- Seals a small three-way air valve that a user sets by hand, a quarter turn at a time.
- Datum: the valve's axis, at the height of its ports.
- Outside is a plastic barrel with a 7.0 mm bore and two opposite ports of about 2.2 mm. A quarter turn from them, a vent groove 1.6 mm wide runs the length of the bore and is open to the room.
- Inside is a plastic plug. Its waist is 5.4 mm in diameter with four flats 4.8 mm apart, and 5.2 mm long. Above and below are shoulders of 6.1 mm diameter, 0.8 mm long.
- The plug has a 2.2 mm cross bore and a 1.2 mm branch at right angles to it, all square to the flats.
- The seal turns with the plug and slides in the barrel. It must part the ports from each other and from the room, at −60 to +105 kPa.
- Turning torque: at most 80 N mm.
- Assemblers should not have to orient it.
- 100,000 a year.

Four separate O-rings round the ports would be tiny and easy to lose, so one rubber sleeve does all the sealing. I compression mould it in soft NBR, about 50 Shore A, which keeps the turning force low. The torque still has to be measured.

The sleeve is 7.3 mm outside. Its bore copies the waist 0.1 mm smaller: 5.3 mm round, 4.7 mm across the flats. In the barrel its wall is squeezed from 1.0 to 0.8 mm at the corners and from 1.3 to 1.1 mm on the flats, or 15 to 20%.

Rubber doesn't shrink in volume, so it needs somewhere to go. The four ports are moulded at 2.8 mm and close in toward the plug's 2.2 mm, and the ends bulge over the shoulders. The sleeve's 80 mm³ then fill about three quarters of the room.

Four equal ports and a square bore let it go on any way round. It is fitted dry and greased only outside, so it slips in the barrel and not on the plug.

The part in CadQuery (millimetres):

```python
"""Valve seal. 50 Shore A, and alike any way round. It goes dry onto a degreased plug, which it must not slip on; only then is its outside given silicone grease.
Squeezed by 15 to 20%, it fills three quarters of its room in the barrel, and seals port from port and both from the air."""

import cadquery as cq

SEAL_D, SEAL_L, WAIST_D, WAIST_FLATS = 7.3, 5.2, 5.4, 4.8      # a valve's rubber sleeve, and the plug's waist of the same length
SEAL_PORT = 2.8      # four, as moulded; the squeezed rubber flows into them


def plug_waist(tight=0.0):
    return (
        cq.Sketch()
        .circle((WAIST_D - tight) / 2)
        .rect(WAIST_FLATS - tight, WAIST_FLATS - tight, mode="i")
    )


bore = cq.Workplane("XY").placeSketch(plug_waist(0.1)).extrude(SEAL_L, both=True)
part = (
    cq.Workplane("XY")
    .circle(SEAL_D / 2)
    .extrude(SEAL_L / 2, both=True)
    .edges("%CIRCLE")
    .chamfer(0.25)
    .cut(bore)
)
for plane in ("XZ", "YZ"):
    part = part.cut(cq.Workplane(plane).circle(SEAL_PORT / 2).extrude((SEAL_D + 1) / 2, both=True))

result = part
```
